- Backs the rubber face of an air valve in a vacuum lifter. The valve shuts a 20 mm port by its own weight, and vacuum then presses it down with up to 0.8 bar.
- Datum: the plate's underside, on the port's axis.
- Rubber cover: snaps round a rim 28 mm across and 4 mm high, and closes the whole underside. Above the rim it leaves 24 mm clear.
- Shaft: a stub 8.8 mm across ends 5.5 mm above the datum; its 14 mm shoulder is at 12 mm, with a 2 mm PTFE washer beneath it.
- An M6 button screw, head 10.5 x 3.3 mm, and a washer 12 x 1.6 mm tighten on the stub's end.
- The shaft turns 90 degrees a cycle; the rubber should not turn on its seat.
- Damp, dusty air. 300 a year.

The shaft turns and the rubber must not, so the plate swivels on the stub. Its hole is 9 mm, for 0.2 mm of play, and it bears on the PTFE washer above.

I turn it from brass C360. Brass cuts easily, doesn't rust, and its weight helps to close the valve: about 28 g, where aluminium would give 9.

The rim is 28 x 4 mm to suit the cover, and rests over the edge of the 20 mm port all round. A hub 20 mm across rises to 10 mm, just under the PTFE washer, and keeps 2 mm clear of the cover's grip.

From below, a 13 mm pocket, 5.7 mm deep, takes the screw and its washer. The head ends 0.6 mm above the rubber, so it never presses on it. The web left above the pocket is 4.3 mm, which gives the plate 0.2 mm of end play.

The model, in OpenSCAD:

```openscad
// Valve plate. It swivels on the shaft under a PTFE washer, so that the shaft can turn without turning the rubber on its seat.

$fn = 96;

eps = 0.01;

PTFE_T = 2;  // the washer between the hub and the shaft's shoulder
SWIVEL_D = 9;
SWIVEL_L = 6.5;
SWIVEL_PLAY = 0.2;
DISC_D = 28;
DISC_T = 4;
DISC_HUB_D = 20;
DISC_H = 10;
DISC_POCKET_D = 13;
DISC_POCKET = DISC_H + PTFE_T - SWIVEL_L + SWIVEL_PLAY;

module plate() {
    difference() {
        union() {
            cylinder(d = DISC_D, h = DISC_T);
            cylinder(d = DISC_HUB_D, h = DISC_H);
        }
        translate([0, 0, -eps])
            cylinder(d = SWIVEL_D, h = DISC_H + 2 * eps);
        translate([0, 0, -eps])
            cylinder(d = DISC_POCKET_D, h = DISC_POCKET + eps);
    }
}

plate();
```
